Hot exhaust enters our trap from the side, just above a solid round baffle that catches the heavy dust. The baffle is split so that it can close round two fixed water tubes. This is the half on the inlet side.

From the trap's centre, x points to the inlet and y along the split. The tubes are 6.35 mm across, at (0, ±30). Two 4 mm rods pass at (36, ±30), where 8 mm spacers clamp it.

The rear half lies on top and reaches x = 8.4 for y within ±66. From there to y = ±68.5 it ends at x = −0.8. Beyond y = ±68.5 its two rim tabs step down between x = 0 and 3 and run under your half to x = 9.5. Between its underside and the tabs there is 0.9 mm.

A seal ring of 150 mm bore is lowered past the baffle. Gas arrives at up to 150 °C with ammonia, hydrogen chloride and ammonium chloride; the baffle is washed in hot water. Between the spacers, only dust and its own weight load it. Quantity: 200 a year.

Between the spacers only dust rests on this half, so a flat laser-cut sheet is enough. 304 stands the washing, and electropolish helps the salt come off. The 0.9 mm space in the rear half takes 0.8 mm sheet with 0.1 mm of play, and that holds the two rims together without screws.

The outline is 148 mm across and passes the seal ring with 1 mm a side. Between y = ±66 the sheet runs on to x = −8. With the rear half reaching x = 8.4, that makes a 16.4 mm lap, so dust finds no straight way down through the lap. At the rim the sheet starts only at x = 4, clear of the steps in the tabs. That leaves a window of 4.8 × 2.5 mm at each end of the lap, between y = ±66 and ±68.5, where a little dust can fall through.

Two slots 7 mm wide open towards the rear, so the half slides onto the tubes from the inlet side. The rear half covers their open ends and leaves about 0.3 mm round each tube. The rod holes are 4.5 mm. There are no other openings: gas has to turn upward.

The model, in FreeCAD:

```python
"""Baffle front, the half on the inlet side. x = y = 0 is the trap's centre, +x points to the inlet, and z = 0 is the underside."""

from math import sqrt

import FreeCAD as App
import Part
from FreeCAD import Vector

LOOP_X = 30
SHEET_T = 0.8
DISC_D = 148
DISC_PITCH = 10
LAP, BAFFLE_LAP, TUBE_SLOT = 4, 8, 7
TAB_Y, TAB_RELIEF = 68.5, 2.5
ROD_X = 30
ROD_Y = 36
ROD_HOLE = 4.5


def arc_profile(points, middle):
    """A face bounded by straight lines through the points and an arc from the last back to the first."""
    lines = Part.makePolygon(points)
    arc = Part.Arc(points[-1], middle, points[0]).toShape()
    return Part.Face(Part.Wire(lines.Edges + [arc]))


def lower_half(lap):
    """A flat half plate on +x, cut back at the rim for the joggles."""
    rim_y = sqrt((DISC_D / 2) ** 2 - LAP ** 2)
    lap_y = TAB_Y - TAB_RELIEF
    profile = arc_profile(
        [
            Vector(LAP, rim_y, 0),
            Vector(LAP, lap_y, 0),
            Vector(-lap, lap_y, 0),
            Vector(-lap, -lap_y, 0),
            Vector(LAP, -lap_y, 0),
            Vector(LAP, -rim_y, 0),
        ],
        Vector(DISC_D / 2, 0, 0),
    )
    return profile.extrude(Vector(0, 0, SHEET_T))


half = lower_half(BAFFLE_LAP)

cutters = []
for y in (-LOOP_X, LOOP_X):
    slot = arc_profile(
        [
            Vector(0, y + TUBE_SLOT / 2, 0),
            Vector(-2 * BAFFLE_LAP, y + TUBE_SLOT / 2, 0),
            Vector(-2 * BAFFLE_LAP, y - TUBE_SLOT / 2, 0),
            Vector(0, y - TUBE_SLOT / 2, 0),
        ],
        Vector(TUBE_SLOT / 2, y, 0),
    )
    cutters.append(slot.extrude(Vector(0, 0, DISC_PITCH)))
for y in (-ROD_X, ROD_X):
    cutters.append(Part.makeCylinder(ROD_HOLE / 2, DISC_PITCH, Vector(ROD_Y, y, 0)))

result = half.cut(cutters)
Part.show(result)
```
